One wheel on each side of a tracked robot drives two toothed belts: the main belt and, beside it, a flipper's belt. The datum is the main belt's middle plane, outward positive.

- Main belt: 76 mm wide, tooth pitch 13.73 mm on cords 0.9 mm behind its running side. Teeth are round, 2.5 mm in radius; a rib 6 mm wide and 2.6 deep guides it.
- Its running side must lie 77.8 mm from the axis.
- Flipper belt: begins at +41.5, pitch 13.64 mm, same teeth. Another wheel carries it from +70.5.
- Hub: flange 50 mm across with its face at −2, pilot 34 mm to +5, six M4 threads on 42 mm. An aluminium ring, 50 mm across and 3 mm thick, goes under the screw heads.
- Bearing holder: 48 mm across up to −15; its flange ends at −34.5.
- Flipper plate: begins at +64. Its hub's flange, 50 mm across, begins at +59.
- Loads: 12 N m and 170 N. Grit, water, knocks.
- 800 a year.

Thirty-six grooves at 13.73 mm put the cords at a radius of 78.67 mm and the running side at 77.77, as asked. So many grooves and spokes call for a mould, and PA6 is tough enough for knocks.

The wheel runs from −34 to +62.5 and parts at the main belt's middle, with 0.6° of draft each way. The draft is put to use: under the flipper belt the radius has fallen to about 77.2 mm, which gives that belt's pitch of 13.64.

A rim follows the grooves, carried by 18 curved spokes. At the parting the rim is about 3 mm thick and the spokes 2.4; draft thins them to 1.7 and 1.1 mm at the outboard end. A channel at least 3.5 mm deep takes the guide rib at the parting, with its own floor behind. The mould's halves can't draw off over it, so the rim is moulded without the channel, which is then turned.

The hub tube is 51 mm inside, so it passes over the bearing holder and the flipper's hub. A 4 mm web across it bolts to the flange by six holes. At 12 N m the belt pulls only 12/0.0787 = 152 N.

The part in CadQuery (millimetres):

```python
"""Drive wheel."""

import math
import cadquery as cq


def polar(r, angle):
    return (r * math.cos(math.radians(angle)), r * math.sin(math.radians(angle)))


def ring(pcd, count, start=0):
    return [polar(pcd / 2, start + 360 * k / count) for k in range(count)]


def moved(points, by):
    return [(u + by[0], v + by[1]) for u, v in points]


CLEAR = {2: 2.4, 2.5: 2.9, 3: 3.4, 4: 4.5, 5: 5.5, 6: 6.6}  # ISO 273 clearance holes
DRAFT = 0.6
WHEELBASE = 508
BELT_X = 165
TOOTH_R, BELT_TEETH, WHEEL_GROOVES, GROOVE_R = 2.6, 110, 36, 3.2
RIB_W = 8
FACING_T = 0.5
CORD_T = 0.8
CORD_DEPTH = FACING_T + CORD_T / 2  # a belt bends about its cords, so teeth and grooves have their pitch there
BELT_PITCH = 2 * WHEELBASE / (BELT_TEETH - WHEEL_GROOVES)
WHEEL_R = round(WHEEL_GROOVES * BELT_PITCH / math.tau - CORD_DEPTH, 2)
RIM_T, SPOKES, SPOKE_T, SPOKE_SWEEP, SPOKE_R = 3, 18, 2.4, 20, 34
DRIVE_WHEEL_X = (131, 227.5)
WHEEL_BORE = 51
WHEEL_PILOT = 34
WHEEL_PCD = 42
WHEEL_WEB = 4


def cone(r, grow, start, end):
    """Cone about the z axis, from radius r at z = start to r + grow at z = end."""
    return cq.Solid.makeCone(r, r + grow, abs(end - start), cq.Vector(0, 0, start), cq.Vector(0, 0, end - start))


def guide_rib(grow=0):
    """V section round the main belt's straight rib, 8 mm wide at the running side and 6 at the bottom before it grows: (distance outward from the belt's running side, across)."""
    return [(1, -RIB_W / 2 - grow), (0, -RIB_W / 2 - grow), (-TOOTH_R - grow, 1 - RIB_W / 2 - grow), (-TOOTH_R - grow, RIB_W / 2 - 1 + grow), (0, RIB_W / 2 + grow), (1, RIB_W / 2 + grow)]


def spoke_window(hub_r, grow):
    """One opening between two curved spokes, under the corrugated rim."""
    step = 360 / SPOKES
    root, tip = cq.Vector(*polar(hub_r, -SPOKE_SWEEP)), cq.Vector(WHEEL_R - GROOVE_R, 0)
    chord = tip - root
    across = cq.Vector(-chord.y, chord.x).normalized()
    centre = (root + tip) * 0.5 + across * math.sqrt(SPOKE_R ** 2 - chord.Length ** 2 / 4)
    ahead = polar(centre.Length, math.degrees(math.atan2(centre.y, centre.x)) + step)
    between = (
        cq.Sketch()
        .push([(centre.x, centre.y)])
        .circle(SPOKE_R + grow - SPOKE_T / 2)
        .reset()
        .push([ahead])
        .circle(SPOKE_R - grow + SPOKE_T / 2, mode="s")
        .reset()
        .circle(WHEEL_R - RIM_T + grow, mode="i")
        .circle(hub_r - grow, mode="s")
        .push(ring(2 * WHEEL_R, WHEEL_GROOVES)[:3])
        .circle(GROOVE_R + RIM_T - grow, mode="s")
        .reset()
    )
    inside = cq.Vertex.makeVertex(*polar(WHEEL_R - 10, step / 3), 0)
    return min(between.faces().vals(), key=lambda face: face.distance(inside))


def half_wheel(end, bore, r=WHEEL_R):
    """Rim, spokes and hub tube on one side of the parting at z = 0, with draft."""
    grow = abs(end) * math.tan(math.radians(DRAFT))
    near = spoke_window(bore / 2 + RIM_T, 0).outerWire()
    far = spoke_window(bore / 2 + RIM_T, grow).outerWire().translate(cq.Vector(0, 0, end))
    window = cq.Solid.makeLoft([near, far], True)
    groove = cone(GROOVE_R, grow, 0, end)
    grooves = cq.Workplane("XY").polarArray(r, 0, 360, WHEEL_GROOVES).eachpoint(lambda loc: groove.moved(loc))
    windows = cq.Workplane("XY").polarArray(0, 0, 360, SPOKES).eachpoint(lambda loc: window.moved(loc))
    return cq.Workplane(obj=cone(r, -grow, 0, end)).cut(grooves).cut(windows)


def hub_hollow(bore, start, end):
    return cq.Workplane(obj=cone(bore / 2, abs(end - start) * math.tan(math.radians(DRAFT)), start, end))


def rib_channel():
    """Section of the channel in which the belt's rib runs, carried out past the rim."""
    points = moved(guide_rib(0.9), (WHEEL_R, 0))
    return [(WHEEL_R + 40, points[0][1] - 1), *points[1:-1], (WHEEL_R + 40, points[-1][1] + 1)]


faces = DRIVE_WHEEL_X

ends = [x - BELT_X for x in faces]
wheel = half_wheel(ends[0], WHEEL_BORE).union(half_wheel(ends[1], WHEEL_BORE))

floor = WHEEL_R - TOOTH_R - 1.1
channel_floor = (
    cq.Workplane("XZ")
    .polyline([(floor - RIM_T, 0), (floor - RIM_T + 0.2, -6), (floor, -7.5), (floor, 7.5), (floor - RIM_T + 0.2, 6)])
    .close()
    .revolve(360, (0, 0, 0), (0, 1, 0))
)
channel = cq.Workplane("XZ").polyline(rib_channel()).close().revolve(360, (0, 0, 0), (0, 1, 0))
wheel = wheel.union(channel_floor).cut(channel)

for end in ends:
    wheel = wheel.cut(hub_hollow(WHEEL_BORE, math.copysign(WHEEL_WEB / 2, end), end))

web = cq.Workplane("XY", origin=(0, 0, -WHEEL_WEB / 2))
wheel = wheel.cut(web.circle((WHEEL_PILOT + 0.2) / 2).extrude(WHEEL_WEB))
wheel = wheel.cut(web.pushPoints(ring(WHEEL_PCD, 6)).circle(CLEAR[4] / 2).extrude(WHEEL_WEB))

result = wheel
```
